An optical encoder on a motor's rear end needs a carrier that holds lamp and circuit board in line with a spinning glass disc, at up to 100 °C; 30,000 a year. The datum is the steel plate it stands on, with a 25 mm bore 2.5 mm deep and three M2 threads at 17.3 mm radius (40°, 160°, 280°): the 40 mm board lies at 8.8 mm, held by the same screws and located by 1.5 mm holes at the same radius (130°, 340°), and the lamp, a 4.7 mm can 4 mm long, stands at 1.8 mm, 12 mm from the axis at 220°, its leads, 2.54 mm apart, rising at 18.2 mm. A 15.7 mm hub and a 29 mm disc at 6.4 to 7.4 mm turn inside, loose wires lie outside, coming down at 90° past a flat on the board 16.5 mm from the axis, and must not reach them, and a cup of 41.6 mm bore surrounds it all.

One moulding can carry lamp, board and guard, so their positions come from one tool. PBT-GF30 stays stiff at 100 °C, and every feature draws along the axis, so the mould needs no slides.

A moulded pilot can't match a turned bore. Mine is 24.76 mm, with six small ribs that reach 0.04 mm a side over the 25 mm bore; they crush and centre it without play.

Three posts carry the board at 8.8 mm, and the M2 screws run through them, so they clamp board and base together. Two 1.44 mm pegs locate the board. The second is flattened toward the first, so a small error in their spacing doesn't jam it.

A round wall, from 15.1 mm radius and up to 0.2 mm under the board, keeps the wires off the disc with 0.6 mm to spare. The lamp sits in a cup, slotted with the wall and floor for its leads. The slot leaves the wall open for 3.3 mm, wide enough for a wire, but 130° round from where the wires come down. The 17.2 mm hole clears the hub by 0.75 mm, and the lamp's cup, which stands 0.05 mm into the hole, by 0.7 mm.

The model, in build123d:

```python
"""Encoder base."""

from math import cos, radians, sin, tan
from build123d import *

MOULD_PLAY = 0.12
LEAD_IN = 0.3
CLEAR_M2 = 2.2
REAR_BEARING = (12, 28, 8, 17.1)
REAR_BEARING_AT = 103.5
REAR_FACE = REAR_BEARING_AT + REAR_BEARING[2]
CLAMP_RECESS = 1.5
CLAMP_AT = REAR_FACE - CLAMP_RECESS
CLAMP_BORE = 25
CLAMP_T = 4
PLASTIC_DRAFT = 1
CORE_PIN_DRAFT = 0.6
ENCODER_AT = CLAMP_AT + CLAMP_T
ENCODER_D = 40
ENCODER_BORE = 17.2
ENCODER_BASE_T = 1.5
ENCODER_BOARD_AT = 122.8
ENCODER_ANGLE, ENCODER_POST_R, ENCODER_POST_D = 40, 17.3, 4.4
CRUSH_RIBS, CRUSH_RIB_R, CRUSH = 6, 0.4, 0.04  # on the base's pilot; they take up the moulding's scatter
PEG_ANGLES, PEG_D, PEG_PLAY, PEG_FLATS, PEG_L, PEG_POST_D = (130, 340), 1.5, 0.03, 1.1, 1.4, 2.8
GUARD = (15.1, 16.4, 0.2)  # the wall round the disc: inner and outer radius, and its gap under the board
LED_ANGLE, TRACK_R, LED_AT, LED_D, LED_L = 220, 12, 115.8, 4.7, 4
LED_LEAD_D = 0.45
LED_LEAD_PITCH = 2.54
LED_LEAD_R = 18.2
LED_LEAD_DROP = 0.7
THIRDS = (0, 120, 240)
MIN, MAX = (Align.CENTER, Align.CENTER, Align.MIN), (Align.CENTER, Align.CENTER, Align.MAX)


def polar(r, angle):
    return r * cos(radians(angle)), r * sin(radians(angle))


def three_fold(r, angle):
    return [polar(r, angle + a) for a in THIRDS]


ENCODER_POSTS = three_fold(ENCODER_POST_R, ENCODER_ANGLE)
PEGS = [polar(ENCODER_POST_R, a) for a in PEG_ANGLES]


def across(z):
    """The plane across the axis at station z."""
    return Plane.XY.offset(z)


def lean(depth, angle):
    return depth * tan(radians(angle))


def half_section(points, radius=0, rounded=()):
    """A section to revolve about Z, from (radius, z) points; the corners listed by number are rounded."""
    with BuildSketch(Plane.XZ) as section:
        Polygon(*points, align=None)
        if rounded:
            fillet([v for v in section.vertices() if any((Vector(v) - Vector(points[k])).length < 1e-6 for k in rounded)], radius)
    return section.sketch


ledge, height, pilot_r = LED_AT - ENCODER_AT, ENCODER_BOARD_AT - ENCODER_AT, CLAMP_BORE / 2 - MOULD_PLAY
led = Rot(0, 0, LED_ANGLE) * Pos(TRACK_R, 0)
inner, outer, guard_top = *GUARD[:2], height - GUARD[2]
with BuildPart() as base:
    Cylinder(ENCODER_D / 2, ENCODER_BASE_T, align=MIN)
    Cylinder(pilot_r, ENCODER_BASE_T, align=MAX)  # pilot in the bearing plate
    with PolarLocations(CLAMP_BORE / 2 + CRUSH - CRUSH_RIB_R, CRUSH_RIBS, 180 / CRUSH_RIBS):
        Cylinder(CRUSH_RIB_R, ENCODER_BASE_T, align=MAX)
    revolve(half_section([(pilot_r - LEAD_IN, -ENCODER_BASE_T), (pilot_r + LEAD_IN, -ENCODER_BASE_T), (pilot_r + LEAD_IN, 2 * LEAD_IN - ENCODER_BASE_T)]),
            Axis.Z, mode=Mode.SUBTRACT)
    Cylinder(pilot_r - ENCODER_BASE_T, ENCODER_BASE_T, align=MAX, mode=Mode.SUBTRACT)
    Hole(ENCODER_BORE / 2)
    # a wall up to the board keeps the harness from the disc
    slope = lean(guard_top, PLASTIC_DRAFT)
    revolve(half_section([(inner, 0), (outer, 0), (outer - slope, guard_top), (inner + slope, guard_top)]), Axis.Z)
    with BuildSketch():
        with Locations(*ENCODER_POSTS):
            Circle(ENCODER_POST_D / 2 + 0.1)
        with Locations(*PEGS):
            Circle(PEG_POST_D / 2 + 0.1)
    extrude(amount=height, taper=PLASTIC_DRAFT)
    # two pegs locate the board; the second is relieved toward the first
    with Locations(across(height)), Locations(*PEGS):
        Cylinder(PEG_D / 2 - PEG_PLAY, PEG_L, align=MIN)
    chamfer(base.edges().group_by(Axis.Z)[-1], LEAD_IN)
    with Locations(Pos(*PEGS[1], height) * Rot(0, 0, sum(PEG_ANGLES) / 2)), GridLocations(0, 2 * PEG_FLATS, 1, 2):
        Box(PEG_D, PEG_FLATS, PEG_L, align=MIN, mode=Mode.SUBTRACT)
    with BuildSketch(), Locations(*ENCODER_POSTS):
        Circle(CLEAR_M2 / 2)
    extrude(amount=height, taper=-CORE_PIN_DRAFT, mode=Mode.SUBTRACT)
    # the LED's holder; it, the wall and the floor are slotted for the leads
    with BuildSketch(), Locations(led):
        Circle(LED_D / 2 + 1.1)
    extrude(amount=ledge + LED_L - 1.2, taper=PLASTIC_DRAFT)
    with Locations(led * Pos(0, 0, ledge)):
        Cylinder(LED_D / 2 + MOULD_PLAY, LED_L, align=MIN, mode=Mode.SUBTRACT)
    with BuildSketch(across(ledge - LED_LEAD_DROP - LED_LEAD_D / 2)), Locations(led * Pos(-1, 0)):
        Rectangle(LED_LEAD_R - TRACK_R + 1.6, LED_LEAD_PITCH + 0.8, align=(Align.MIN, Align.CENTER))
    extrude(amount=height, taper=-PLASTIC_DRAFT, mode=Mode.SUBTRACT)

result = base.part
```
